Over each tyre of a rover, this piece joins the steering spindle to the strut's leg. Datum: steering axis; z = 0 under the fixed housing; x outward.

- Spindle: collar 90 across, lower face at z -8; twelve M5 threads on a 70 circle. Leads of 9 and 7 mm come down its middle in a grommet with a 26 mm neck.
- Leg: top at z -65, x -90 to -147, y ±51. M8 threads at x -103 and -128, y ±37; 6 mm dowels at x -115.5, y ±29. The leads continue in its inboard groove, 28 wide.
- Steering ±90°, stopped 3° later against a fixed arc, ±60° about +x, radius 65, z 0 to -5.
- Tyre crown at z -92. The rocker's underside falls from z -2.5 at radius 93 to -23 at 150.
- Loads: 1,962 N upward on the axis; 1,570 N sideways 600 below the housing.
- Eight a year.

The side load makes this a short, heavily bent arm, so I mill it from a 7075 block in two set-ups.

The collar sits in a 2 mm recess, above a 13 mm floor for the twelve M5 screws. Below that floor a 30 mm slot leads the cables back, and a 44 mm gap lets them down into the leg's groove.

The gap leaves two ears, each with two M8 screws through 12 mm. About the leg's outer edge the loads give 1,570 × 0.535 + 1,962 × 0.09 = 1,017 N m. The inboard screws then see about 12 kN each, below an M8 screw's preload of some 18 kN. One dowel hole is round and the other a slot, so spacing errors don't jam them.

The top slopes from z -6 to -57 at the back, to swing under the rocker. Two M8 threads at 21° either side of the back take low-head screws as steering stops. Pockets underneath and a tapered tip save weight.

CAD program (FreeCAD, mm):

```python
"""Strut head."""

import math
import FreeCAD as App
import Part
from FreeCAD import Vector

LEAD_IN = 0.5
PITCH = {3: 0.5, 4: 0.7, 5: 0.8, 6: 1, 8: 1.25, 10: 1.5, 12: 1.75, 16: 2}
CLEAR = {3: 3.4, 4: 4.5, 5: 5.5, 6: 6.6, 8: 9, 10: 11}
SINK = {3: 6.5, 4: 8.2, 5: 9.8, 6: 11.2, 8: 14.5, 10: 17.5}
DOWEL_D = 6
DOWEL_ROOM = 8.5
COVER_Z = -90
SEAL_BORE = 90
STRUT_HALF, STRUT_DEEP, SEAM_Z = 51, 57, -65
HEAD_TOP, HEAD_R, HEAD_BACK, HEAD_SLOPE, HEAD_TIP_Z, HEAD_KNEE = -6, 55, COVER_Z - STRUT_DEEP, (-80, -57), -16, -20
HEAD_SLOT_Z, HEAD_SLOT, HEAD_GAP, HEAD_GAP_X, HEAD_SEAT_Z = -21, 30, 44, -86, -8
HEAD_POCKET, HEAD_POCKET_AT, HEAD_POCKET_Z = (36, 24, 7), (-60, 32), -30
EAR_SCREWS_X, EAR_SCREWS_Y, EAR_SEAT_Z, EAR_DOWEL = (-103, -128), 37, -53, (-115.5, 29)
STOP_SCREW_ANGLE = 21
SPINDLE_PCD = 70
RETAINER_PCD = 130
TUBE_SEAT = 26
OVER = App.Rotation(Vector(1, 0, 0), 180)
SIDES = (1, -1)


def polar(r, angle):
    return r * math.cos(math.radians(angle)), r * math.sin(math.radians(angle))


def spots(points, z, below=False):
    return [App.Placement(Vector(x, y, z), OVER if below else App.Rotation()) for x, y in points]


def ring(pcd, count, z, below=False, start=0):
    """Places on a bolt circle, evenly spaced."""
    return spots([polar(pcd / 2, start + 360 * k / count) for k in range(count)], z, below)


def sleeve(d, z0, z1):
    return Part.makeCylinder(d / 2, z1 - z0, Vector(0, 0, z0))


def bore(d, depth):
    return sleeve(d, -depth, 0)


def seat(d, depth):
    """A fitted bore with its lead-in."""
    lead_in = Part.makeCone(d / 2, d / 2 + LEAD_IN, LEAD_IN, Vector(0, 0, -LEAD_IN))
    return sleeve(d, -depth, -LEAD_IN).fuse(lead_in)


def stepped(d, depth, core, beyond):
    return bore(d, depth).fuse(sleeve(core, -depth - beyond, -depth))


def tap_drill(d):
    return round(d - PITCH[d] + 0.01, 1)


def tapped(d, depth, run_out=2):
    """A blind thread, with the tap drill running on so many pitches beyond it."""
    return stepped(d, depth, tap_drill(d), run_out * PITCH[d])


def reamed(d, depth):
    return stepped(d, depth, d - 0.2, 0.6)


def slot(length, width, depth):
    """A slot along x, by the distance between its centres, from z = 0 down."""
    x, r, z = length / 2, width / 2, -depth
    wire = Part.Wire([
        Part.makeLine(Vector(-x, -r, z), Vector(x, -r, z)),
        Part.Arc(Vector(x, -r, z), Vector(x + r, 0, z), Vector(x, r, z)).toShape(),
        Part.makeLine(Vector(x, r, z), Vector(-x, r, z)),
        Part.Arc(Vector(-x, r, z), Vector(-x - r, 0, z), Vector(-x, -r, z)).toShape(),
    ])
    return Part.Face(wire).extrude(Vector(0, 0, depth))


def pocket(length, width, radius, depth):
    """A rectangular pocket with rounded corners, from z = 0 down."""
    box = Part.makeBox(length, width, depth, Vector(-length / 2, -width / 2, -depth))
    return box.makeFillet(radius, [e for e in box.Edges if e.BoundBox.ZLength > depth / 2])


def dowel_slot():
    """A dowel that only clocks a piece stands in a slot along x, so that its distance from the pilot or the other dowel may scatter."""
    return slot(2, DOWEL_D + 0.03, DOWEL_ROOM)


def sunk(d, depth, above):
    """A clearance hole below a screw's seat, and the counterbore above it."""
    return bore(CLEAR[d], depth).fuse(sleeve(SINK[d], 0, above))


def cut(shape, tool, places):
    for place in places:
        shape = shape.cut(tool.transformed(place.toMatrix()))
    return shape


HEAD_BLEND = 70
EAR_SCREWS = [(x, s * EAR_SCREWS_Y) for x in EAR_SCREWS_X for s in SIDES]
EAR_DOWELS = [(EAR_DOWEL[0], s * EAR_DOWEL[1]) for s in SIDES]
STOP_SCREWS = [polar(RETAINER_PCD / 2, 180 + s * STOP_SCREW_ANGLE) for s in SIDES]

right = Vector(*polar(HEAD_R, -91.5), SEAM_Z)
left = Vector(*polar(HEAD_R, 91.5), SEAM_Z)
back_right = Vector(HEAD_BACK, -STRUT_HALF, SEAM_Z)
back_left = Vector(HEAD_BACK, STRUT_HALF, SEAM_Z)
outline = Part.Wire([
    Part.Arc(right, Vector(HEAD_R, 0, SEAM_Z), left).toShape(),
    Part.makeLine(left, back_left),
    Part.makeLine(back_left, back_right),
    Part.makeLine(back_right, right),
])
head = Part.Face(outline).extrude(Vector(0, 0, HEAD_TOP - SEAM_Z))

# sloped at the back to pass under the rocker, and tapered underneath toward the tip
back = Part.makePolygon([Vector(x, -60, z) for x, z in [
    (HEAD_SLOPE[0], HEAD_TOP),
    (HEAD_BACK, HEAD_SLOPE[1]),
    (HEAD_BACK, HEAD_TOP),
    (HEAD_SLOPE[0], HEAD_TOP),
]])
head = head.cut(Part.Face(back).extrude(Vector(0, 120, 0)))

taper = math.atan2(HEAD_TIP_Z - SEAM_Z, HEAD_R - HEAD_KNEE)
tangent = HEAD_BLEND * math.tan(taper / 2)
blend_start = Vector(HEAD_KNEE - tangent, -60, SEAM_Z)
blend_middle = blend_start + Vector(HEAD_BLEND * math.sin(taper / 2), 0, HEAD_BLEND * (1 - math.cos(taper / 2)))
blend_end = Vector(HEAD_KNEE + tangent * math.cos(taper), -60, SEAM_Z + tangent * math.sin(taper))
underside = Part.Wire([
    Part.Arc(blend_start, blend_middle, blend_end).toShape(),
    *Part.makePolygon([
        blend_end,
        Vector(HEAD_R + 5, -60, HEAD_TIP_Z + 5 * math.tan(taper)),
        Vector(HEAD_R + 5, -60, -80),
        Vector(HEAD_KNEE - 40, -60, -80),
        Vector(HEAD_KNEE - 40, -60, SEAM_Z),
        blend_start,
    ]).Edges,
])
head = head.cut(Part.Face(underside).extrude(Vector(0, 120, 0)))

# the cables' way
head = cut(head, slot(-HEAD_BACK, HEAD_SLOT, -SEAM_Z), spots([(HEAD_BACK / 2, 0)], HEAD_SLOT_Z))
head = cut(head, pocket(100, HEAD_GAP, 10, -SEAM_Z), spots([(HEAD_GAP_X - 50, 0)], 0))
head = cut(head, pocket(*HEAD_POCKET, -SEAM_Z), spots([(HEAD_POCKET_AT[0], s * HEAD_POCKET_AT[1]) for s in SIDES], HEAD_POCKET_Z))

head = cut(head, seat(SEAL_BORE + 0.04, HEAD_TOP - HEAD_SEAT_Z), spots([(0, 0)], HEAD_TOP))
head = cut(head, bore(TUBE_SEAT, 20), spots([(0, 0)], HEAD_SEAT_Z))
head = cut(head, sunk(5, HEAD_SEAT_Z - HEAD_SLOT_Z, 50), ring(SPINDLE_PCD, 12, HEAD_SLOT_Z, below=True, start=15))
head = cut(head, sunk(8, 20, 50), spots(EAR_SCREWS, EAR_SEAT_Z))
head = cut(head, reamed(DOWEL_D, DOWEL_ROOM), spots(EAR_DOWELS[:1], SEAM_Z, below=True))
head = cut(head, dowel_slot(), [App.Placement(Vector(*EAR_DOWELS[1], SEAM_Z), OVER * App.Rotation(Vector(0, 0, 1), 90))])
head = cut(head, tapped(8, 14), spots(STOP_SCREWS, HEAD_TOP))

result = head.removeSplitter()
Part.show(result)
```
